Housing of a chainsaw's recoil starter; it carries the starter and lets in the fan's air. 50,000 a year.

Datum: crankshaft axis and crankcase face; x rearward, y up, z outward, mm.
- Crankcase: face x -76 to 120, y -81 to 63, plus ears round the screws. M5 flange screws (11.8 across) at (-30.5, -77), (-41, 68.5), (80, 64); 8 mm dowel sleeves at the first two.
- Post: 8.02 mm knurled root, shoulder at z 23.5. At worst it brings 7.6 N·m of bending.
- Rotor: radius 45, z 13 to 23; its 4 mm rope must not jump off when slack.
- Spring case: radius 36.7, with a lobe of radius 5.1 round (37.9, 6.8), top at z 30.8; M3 × 6 screws at (0, ±40.5), ears' top at z 27.4.
- Rope bush: seat at (45.5, 66.5, 18), axis 4° rearward of y; 8 mm shank, 11.5 mm head. The grip's 12.8 mm foot parks on it.
- Badge: 69 mm disc, studs at (±20, 0).
- Air guide: top at z 2.8; 12.8 mm latches at (50, -76), (76, 57.7), (-75.8, -3), catching at z 13.
- Stop a 6 mm rod. Depth 45 at most. Outdoors.

The post's bending and the dowel fit call for a stiff, stable metal, and the grid for a casting. I choose die-cast aluminium A380, powder-coated, with 2.2 mm walls. Everything draws along the post except three latch windows and the rope outlet, which take slides.

The post sits in a boss 16 mm across, twice its root. Ten 2.5 mm ribs under the badge brace the boss's foot. Post hole and dowel seats are reamed in one jig, so the post's position doesn't depend on the casting.

Slots are 5 mm wide, with 4.5 mm deep bars between them. Over the rotor they are only 2.4 mm deep and blind, because the roof of the spring's pocket lies there. Eleven thin ribs hang down 2 mm outside the rotor's rim and hold slack rope in its groove. The tower round the outlet has a tapered socket, so the grip's foot centres itself. Two scoops in the wall make room for screw heads.

The part in build123d (millimetres):

```python
"""Fan cover."""

from functools import cache
from math import acos, copysign, cos, degrees, hypot, radians, sin, sqrt, tan
from build123d import *

wall, wall_draft, core_draft = 2.2, 2, 3
crown_r, crown_z, crown_slope = 36, 37, 10
cones = [((0, 0), crown_r, crown_z, crown_slope), ((30, -5), 77, 34.8, 23)]  # top and front end: axis, a radius, its height, slope
rim_corners = [((-21.5, -80.8), 14), ((112, -71.7), 36), ((116.5, 56), 16), ((-50, 63), 22)]  # place, radius
rim_front, rim_rear = (-76, -3), (120, 5)  # the two ends are arcs through these
shoulder_r, front_blend = 9, 60
column_pitch, row_pitch, first_row_y, columns, rows = 16, 6.8, 56.4, range(-4, 7), range(19)
slot_l, slot_w, slot_r, grid_depth, blind_depth = 13.7, 5, 0.7, 4.5, 2.4
grid_outline = [(-22, -71), (80, -71), (80, -64), (92, -64), (105, -50), (110, -39), (112, -15), (112, 20), (109, 44), (106, 51.5),
                (57, 53), (57, 46.2), (32, 46.2), (32, 53), (16, 53), (16, 56.5), (-22, 58), (-22, 53), (-27, 53), (-32, 46.2),
                (-47, 46.2), (-54, 39), (-62, 23), (-66, 9), (-67, -6), (-65, -21), (-60, -35), (-52, -47), (-38, -62.6), (-30, -62.6)]
roof_outline = [(48, -22), (48, 48), (-16, 48), (-16, 46.2), (-27, 39.4), (-32, 32.6), (-32, 25.8), (-37, 25.8), (-41, 19), (-48, 19),
                (-48, -15), (-42, -15), (-38, -26), (-28, -37), (-16, -43), (0, -47), (16, -43), (32, -34), (37, -22)]  # the slots over it are blind
ring_r, ring_z, seat_z = 36.7, 39, 37.5
sight_r, sight_sunk, sight_ends = 1.4, 0.4, (-77, 58.4)
outlet_angle, outlet_x, outlet_y, rope_z = -4, 40.7, 69.5, 18  # the seat of the rope bush
tower_r, tower_edge, tower_blend, tower_wall = 13.8, 3.5, 2.5, 2.5
socket_d, socket_depth, socket_floor, socket_draft = 13.2, 3.5, 2, 6  # takes the foot of the grip
screw_hole, scoop_sunk = 6.6, 1.6  # the holes' mouths; they narrow downward to suit the saw's M5 flange screws
dowel_d, dowel_depth = 8, 6  # H7 seats under the first two lugs: the crankcase's dowel sleeves centre the post on the crankshaft
lugs = [  # hole, height, outline, tip radius, scoop for the screw's head
    ((-30.5, -77), 12, [(-52.5, -54), (-41.2, -73), (-40.5, -86.5), (-16, -78.5), (-16, -65)], 4.5, [(-52, -65), (-25, -71.5), (-23, -92), (-52, -92)]),
    ((-41, 68.5), 16, [(-4, 50), (-4, 59.5), (-44, 77.5), (-58, 47), (-45, 45)], 6.5, [(-68, 48), (-35, 57), (-22, 80), (-68, 80)]),
    ((80, 64), 6, [(94, 48), (94, 55), (80, 74.5), (66, 56), (66, 48)], 6, None)]  # third lug
latches = [((50, -76), 4), ((76, 57.7), 178), ((-75.8, -3), -88)]  # place on the rim, angle
window_w, window_h, sill = 13.5, 4.2, 13
relief, relief_h = [(-16, -84), (76, -78), (76, -70), (-16, -76)], 1  # the long wall stands clear of the crankcase
ledges = [((-68, -35), -65), ((15, -78), 4), ((86, -72), 15), ((119, -20), 85), ((98, 56), 178)]  # seats of the air guide
ceiling_z, boss_z, boss_r, boss_foot_r, ribs, rib_t = 31, 23.5, 8, 11, 10, 2.5
guard_r, guard_z, guard_t, guard_l, guard_side_l = 47, 14, 1.4, 6, 22  # ribs round the rotor keep a slack rope in its groove
badge_r = 34.5
stud_x = 20
stud_d = 4
bush_hole = 8.15
root_d = 8
drum_r = 27
coil_inner_r = 14.1
coil_step = 0.63
coil_half_turns = 32
hook_r = 2.3
tail_l = 22
case_r = 35.2
case_wall = 1.5
case_z = 23.5
hook_angle = 45
ear_y = 40.5
ear_w = 7.5
ear_t = 1.5
screw_l = 6
screw_head_h = 2.4
pilot_d = 2.7
guide_z = 1
guide_t = 1.8
outlet = Rot(Z=outlet_angle) * Pos(outlet_x, outlet_y, rope_z)
pocket_z = case_z + screw_head_h + ear_t
ears, pilot_depth, taper_l = [(0, ear_y), (0, -ear_y)], screw_l - ear_t + 0.5, socket_floor + 0.5
coil_outer_r = coil_inner_r + (coil_half_turns - 1) * coil_step
outer_hook = Vector(coil_outer_r + coil_step / 2 - hook_r, -tail_l)
anchor = outer_hook.rotate(Axis.Z, hook_angle)
UP = (Align.CENTER, Align.CENTER, Align.MIN)


def slope(angle):
    return tan(radians(angle))


def drafted(outline, z0, z1, angle):
    """A prism that has the outline at z0 and narrows by the angle toward z1."""
    with BuildPart() as prism:
        extrude(Pos(Z=z0) * outline, abs(z1 - z0), dir=(0, 0, z1 - z0))
        draft(prism.faces().filter_by(Plane.XY, reverse=True), Plane((0, 0, z0), z_dir=(0, 0, z1 - z0)), angle)
    return prism.part


def polygon(corners, radius=0):
    with BuildSketch() as plan:
        Polygon(*corners, align=None)
        if radius:
            fillet(plan.vertices(), radius)
    return plan.sketch


def rim_outline(inset):
    (a, _), (b, _), (c, _), (d, _) = rim_corners
    with BuildSketch() as plan:
        with BuildLine():
            Line(a, b)
            ThreePointArc(b, rim_rear, c)
            Line(c, d)
            ThreePointArc(d, rim_front, a)
        make_face()
        for corner, radius in rim_corners:
            fillet(plan.vertices().sort_by_distance((*corner, 0))[0], radius)
        if inset:
            offset(amount=-inset)
    return plan.sketch


def case_outline(grow):
    """Round the spring's coils, with a lobe for its outer hook."""
    way, coil_r, lobe_r = anchor.normalized(), case_r + grow, case_r - outer_hook.X + grow
    spread = degrees(acos((coil_r - lobe_r) / anchor.length))
    left, right = way.rotate(Axis.Z, spread), way.rotate(Axis.Z, -spread)
    with BuildSketch() as outline:
        with BuildLine():
            coils = ThreePointArc(left * coil_r, way * -coil_r, right * coil_r)
            lobe = ThreePointArc(anchor + right * lobe_r, anchor + way * lobe_r, anchor + left * lobe_r)
            Line(coils @ 1, lobe @ 0)
            Line(lobe @ 1, coils @ 0)
        make_face()
    return outline.sketch


def on_top(x, y):
    """That point of the cover's top."""
    return Vector(x, y, min(z - (hypot(x - cx, y - cy) - r) * slope(angle) for (cx, cy), r, z, angle in cones))


def top_cone(centre, r, z, angle, drop):
    return Pos(*centre, -1) * Rot(Z=55) * Solid.make_cone(r + (z + 1 - drop) / slope(angle), r - 2 / slope(angle), z + 3 - drop)


def dome(inset=0, drop=0):
    """Drafted wall, conical top and round shoulder; inset and drop give the inside."""
    with BuildPart() as form:
        add(drafted(rim_outline(inset), 0, ring_z + 5, wall_draft))
        for cone in cones:
            add(top_cone(*cone, drop), mode=Mode.INTERSECT)
        top, front = (f for f in form.faces().filter_by(GeomType.CONE) if f.bounding_box().min.Z > 1)
        fillet([e for e in top.edges() if e in front.edges()], front_blend)
        walls = [f for f in form.faces() if f.bounding_box().min.Z < 1]
        fillet([e for f in walls for e in f.edges() if e.bounding_box().min.Z > 1], shoulder_r - inset)
    return form.part


def tower(inset=0, start=-26, end=socket_depth):
    """The arched bay that carries the rope's outlet."""
    r, lean = tower_r - inset, radians(wall_draft)
    side, foot = (r * cos(lean), r * sin(lean)), (r / cos(lean) + rope_z * tan(lean), -rope_z)
    with BuildPart() as bay:
        with BuildSketch(Plane.XZ.offset(-start)):
            with BuildLine():
                ThreePointArc(side, (0, r), (-side[0], side[1]))
                Polyline(side, foot, (-foot[0], foot[1]), (-side[0], side[1]))
            make_face()
        extrude(amount=-35)
        split(bisect_by=Plane((0, end, 0), z_dir=(0, cos(lean), sin(lean))), keep=Keep.BOTTOM)
        fillet(bay.faces().sort_by(Axis.Y)[-1].edges().sort_by(Axis.Z)[1:], tower_edge - inset)
    return outlet * bay.part


def felling_sight(end_y):
    """The raised rib in line with the badge's centre, which runs out on the shoulder."""
    start, corner = (on_top(0, y) - (0, 0, sight_sunk) for y in (copysign(badge_r, end_y), end_y))
    with BuildPart() as rib:
        with BuildLine():
            FilletPolyline(start, corner, corner - (0, 0, shoulder_r), radius=shoulder_r - 1)
        with BuildSketch(Plane(start, x_dir=(1, 0, 0), z_dir=corner - start)):
            Circle(sight_r)
        sweep()
    return rib.part


def lug(height, corners, corner_r, inset=0):
    """An ear for one of the saw's screws; inset, the hollow under it."""
    with BuildSketch() as plan:
        Polygon(*corners, align=None)
        for corner, radius in (corners[2], corner_r), (corners[1], 8):
            fillet(plan.vertices().sort_by_distance((*corner, 0))[0], radius)
        if inset:
            offset(amount=-inset, kind=Kind.INTERSECTION)
    with BuildPart() as ear:
        add(drafted(plan.sketch, 0, height - inset, core_draft if inset else wall_draft))
        if not inset:
            fillet(ear.faces().sort_by(Axis.Z)[-1].edges(), 1.2)
    return ear.part


@cache
def cover_body():
    """The cover's outer form, still solid."""
    with BuildPart() as body:
        add(dome())
        add(tower())
        fillet([e for e in body.edges(Select.NEW) if e.center().Z > 1], tower_blend)
        for _, height, _, _, scoop in lugs[:2]:
            add(drafted(polygon(scoop, 5), height - scoop_sunk, ring_z, -core_draft), mode=Mode.SUBTRACT)
            fillet([e for e in body.edges(Select.NEW) if e.center().Z > height - scoop_sunk + 0.1], 1.5)
        add([*map(felling_sight, sight_ends), *(lug(height, corners, r) for _, height, corners, r, _ in lugs)])
        with BuildPart() as ring:
            with Locations((0, 0, ceiling_z)):
                Cone(ring_r + 0.4, ring_r, ring_z - ceiling_z, align=UP)
            fillet(ring.edges().sort_by(Axis.Z)[-1], 0.8)
        with Locations((0, 0, seat_z)):
            Cone(badge_r + 0.25, badge_r + 0.4, 3, align=UP, mode=Mode.SUBTRACT)
    return body.part


def rope_guard():
    """Ribs that hang from the grid's long bars close round the rotor, and leave the rope's way free."""
    with BuildSketch() as plan:
        for x in (i * column_pitch for i in range(-2, 3)):
            y = sqrt(guard_r ** 2 - x ** 2) + guard_l / 2
            with Locations([(x, -y), (x, y)] if x < drum_r else (x, -y)):
                SlotOverall(guard_l, guard_t, rotation=90)
        with GridLocations(2 * guard_r + guard_t, 0, 2, 1):
            SlotOverall(guard_side_l, guard_t, rotation=90)
    return [drafted(rib, guard_z, ceiling_z, -wall_draft) for rib in plan.faces()]


@cache
def cover_room():
    """The hollow inside, less the wall of the spring's pocket, the bosses, the rope's guard and the ledges."""
    with BuildSketch() as bays:  # between the ribs under the badge
        Circle(badge_r - 0.5)
        Circle(boss_foot_r, mode=Mode.SUBTRACT)
        with PolarLocations(badge_r / 2, ribs, 180 / ribs):
            Rectangle(badge_r, rib_t, mode=Mode.SUBTRACT)
        fillet(bays.vertices(), 1.8)
    with BuildPart() as ribbed:
        add([drafted(bay, ceiling_z, seat_z - wall, core_draft + 1) for bay in bays.faces()])
        fillet(ribbed.edges().group_by(Axis.Z)[-1], 0.8)
    with BuildSketch() as ledge:
        RectangleRounded(2, 11, 0.8)
    with BuildPart() as fittings:
        add(drafted(case_outline(case_wall + 2.3), pocket_z, ceiling_z, -core_draft))
        with Locations(*ears), Locations((0, 0, pocket_z)):
            Cone(ear_w / 2 - 0.5, ear_w / 2 - 0.3, ceiling_z - pocket_z, align=UP)
        add(drafted(case_outline(case_wall + 0.5), pocket_z, ceiling_z, core_draft), mode=Mode.SUBTRACT)
        with Locations((0, 0, boss_z)):
            Cone(boss_r, boss_r + 0.4, ceiling_z - boss_z, align=UP)
        add(rope_guard())
        add([Location(*place) * drafted(ledge.sketch, guide_z + guide_t, ceiling_z, -wall_draft) for place in ledges])
        for hole, height, _, _, scoop in lugs:
            with Locations(hole):
                Cone(screw_hole / 2 + 2.6, screw_hole / 2 + 3.2, height, align=UP)
            if scoop:  # the wall behind the scoop
                with BuildSketch(mode=Mode.PRIVATE) as bulge:
                    offset(polygon(scoop, 5), wall)
                add(drafted(bulge.sketch, height - scoop_sunk - wall, ring_z, -core_draft))
    with BuildPart() as room:
        add(dome(wall, grid_depth))
        split(bisect_by=Plane.XY.offset(ceiling_z), keep=Keep.BOTTOM)
        add([tower(tower_wall, -18, -socket_floor), *(lug(height, corners, r, wall) for _, height, corners, r, _ in lugs[:2])])
        add(ribbed.part)
        add(fittings.part, mode=Mode.SUBTRACT)
    return room.part


def rim_relief():
    return drafted(polygon(relief), 0, relief_h, 10)


def screw_holes():
    """Cored from above, for the saw's screws."""
    return [Pos(*hole) * Solid.make_cone(screw_hole / 2 - height * slope(core_draft), screw_hole / 2, height) for hole, height, *_ in lugs]


def stud_holes():
    """Cored from below, for the badge's studs."""
    return [Pos(x, 0, seat_z - wall) * Solid.make_cone(stud_d / 2 + 0.45, stud_d / 2 + 0.3, wall) for x in (stud_x, -stud_x)]


def drilled(d, depth):
    """A blind hole upward from z = 0, with the point of a 118 degree drill."""
    with BuildPart() as hole:
        with BuildSketch(Plane.XZ):
            Polygon((0, 0), (d / 2, 0), (d / 2, depth), (0, depth + d / 2 / slope(118 / 2)), align=None)
        revolve(axis=Axis.Z)
    return hole.part


@cache
def cover_slots():
    """The grid: open slots, and blind ones over the rotor and the rope."""
    lead = 3.5
    x, y, r = (size + lead * slope(core_draft) for size in (slot_l / 2, slot_w / 2, slot_r))
    slot, long_slot = (drafted(polygon([(-x - more, -y), (x, -y), (x, y), (-x - more, y)], r), lead, -11, core_draft) for more in (0, 6))
    grid = [Pos(on_top((i + 0.5) * column_pitch, first_row_y - j * row_pitch)) * (long_slot if i == columns[0] else slot) for i in columns for j in rows]
    with BuildPart() as roof:
        add(drafted(polygon(roof_outline), crown_z, 8, -core_draft))
        add(top_cone(*cones[0], blind_depth), mode=Mode.INTERSECT)
        with Locations((0, 0, ceiling_z)):
            Cone(ring_r + 1, ring_r + 0.4, 12, align=UP)
    with BuildPart() as field:
        add(drafted(polygon(grid_outline), ring_z + 2, 8, core_draft))
        add(roof.part, mode=Mode.SUBTRACT)
    return [s for s in (Compound(grid) & field.part).solids() if s.volume > 70]


def cover_windows(out=1):
    """The windows for the air guide's latches, from inside the wall to so far outside it."""
    with BuildSketch() as opening:
        Rectangle(window_w, window_h)
    window = Rot(X=90) * drafted(opening.sketch, -wall - 2, out, -core_draft)
    return [Location(place, 90 * round(angle / 90)) * Pos(Z=sill + window_h / 2) * window for place, angle in latches]


def cover_outlet(out=1):
    """The socket for the grip and the hole for the bush, to so far outside the tower."""
    with BuildPart() as hole:
        Cone(socket_d / 2, socket_d / 2 + (socket_depth + out) * slope(socket_draft), socket_depth + out, align=UP)
        with Locations((0, 0, -taper_l)):
            Cone(bush_hole / 2, bush_hole / 2 + taper_l * slope(socket_draft), taper_l, align=UP)
    return outlet * Rot(X=-90) * hole.part


body, hollows = cover_body(), [cover_room(), *screw_holes(), *stud_holes(), rim_relief(), cover_outlet(), *cover_windows()]
with BuildPart() as cover:
    add(body)
    add(hollows, mode=Mode.SUBTRACT)
    with Locations((0, 0, boss_z)):
        Cylinder(root_d / 2, seat_z - boss_z, align=UP, mode=Mode.SUBTRACT)
    add([Pos(*hole) * drilled(dowel_d, dowel_depth) for hole, *_ in lugs[:2]], mode=Mode.SUBTRACT)
    add([Pos(*ear, pocket_z) * drilled(pilot_d, pilot_depth) for ear in ears], mode=Mode.SUBTRACT)
    add(cover_slots(), mode=Mode.SUBTRACT)

result = cover.part
```
